Two upright columns carry an air cylinder over a small press. The part joins them at the top. Datum: the left column's axis.

- Columns: 16 mm diameter, 100 mm apart, each with an M8 thread 20 mm deep in its upper end.
- Cylinder: ISO 15552, bore 40, standing upright with its rod pointing down. Its axis is 29 mm right of the datum, in the columns' plane. It has a 54 mm square body, a 35 mm spigot 21 mm long, and four M6 threads 16 mm deep on a 38 mm square.
- Load: 754 N upward along the cylinder's axis.
- The columns must stay parallel to the cylinder, since a ram slides on them.
- Room: 180 mm wide and 90 mm deep.
- Indoor use, 10 a year.

The plate is 154 x 70 x 30 mm, milled from 6061-T6 and anodised. The underside, both column seats and the 35.1 mm bore for the spigot are made in one set-up from below, so their axes are parallel. The spigot has play in its bore and only centres the cylinder; the plate's top face sets its angle. The plate therefore lies on its finished underside while the top is milled, parallel within 0.05 mm over the 154 mm. That is 0.03 mm over the cylinder's 100 mm stroke.

The thickness comes from the column joints. Each seat is 15 mm deep, and an M8 screw passes through the other 15 mm. The cylinder's body covers part of the left column's screw, so the 8 mm high heads are sunk 8.5 mm. That screw must go in before the cylinder.

The cylinder's four M6 screws come from below, with their heads sunk 8 mm.

Strength isn't critical. The left column takes 754 x 71/100 = 535 N. At the cylinder's axis the moment is 535 x 29 = 15.5 N·m. The spigot's bore leaves 35 mm of width there, so the stress is 3 MPa.

The part in CadQuery (millimetres):

```python
"""Head plate. The origin is on its underside, 18 mm to the right of the left column's axis and 45 mm in front of it; y runs to the rear, z up."""

import cadquery as cq

CLEARANCE = {6: 6.6, 8: 9.0}  # ISO 273 medium
COUNTERBORE = {6: 11.0, 8: 15.0}  # DIN 974-1
LEAD_IN = 0.5  # chamfer at the mouth of every reamed or bored seat

COLUMN_X = (-18, 82)
COLUMN_Y = 45
COLUMN_D = 16
PRESS_X = 11
PLATE_X, PLATE_REAR, PLATE_R = (-45, 109), 80, 2
HEAD_T = 30
HEAD_FRONT = 10
HEAD_SEAT = 15

# Sizes of ISO 15552, bore 40
PRESS_SCREWS = 38
PRESS_SPIGOT = 35
SPIGOT_PLAY = 0.1

COLUMNS = [(x, 0) for x in COLUMN_X]  # from the line y = COLUMN_Y

plate = (
    cq.Workplane("XY", origin=(PLATE_X[0], HEAD_FRONT, 0))
    .box(PLATE_X[1] - PLATE_X[0], PLATE_REAR - HEAD_FRONT, HEAD_T, centered=False)
    .edges("|Z")
    .fillet(PLATE_R)
)

# Column screws from above, column seats from below
plate = (
    plate.faces(">Z")
    .workplane(origin=(0, COLUMN_Y, HEAD_T))
    .pushPoints(COLUMNS)
    .cboreHole(CLEARANCE[8], COUNTERBORE[8], 8.5)
    .faces("<Z")
    .workplane(origin=(0, COLUMN_Y, 0))
    .pushPoints(COLUMNS)
    .cskHole(COLUMN_D, COLUMN_D + 2 * LEAD_IN, 90, depth=HEAD_SEAT)
)

# Press cylinder: screws from below and ISO 15552 spigot
result = (
    plate.faces("<Z")
    .workplane(origin=(PRESS_X, COLUMN_Y, 0))
    .rect(PRESS_SCREWS, PRESS_SCREWS, forConstruction=True)
    .vertices()
    .cboreHole(CLEARANCE[6], COUNTERBORE[6], 8)
    .faces("<Z")
    .workplane(origin=(PRESS_X, COLUMN_Y, 0))
    .hole(PRESS_SPIGOT + SPIGOT_PLAY)
)
```
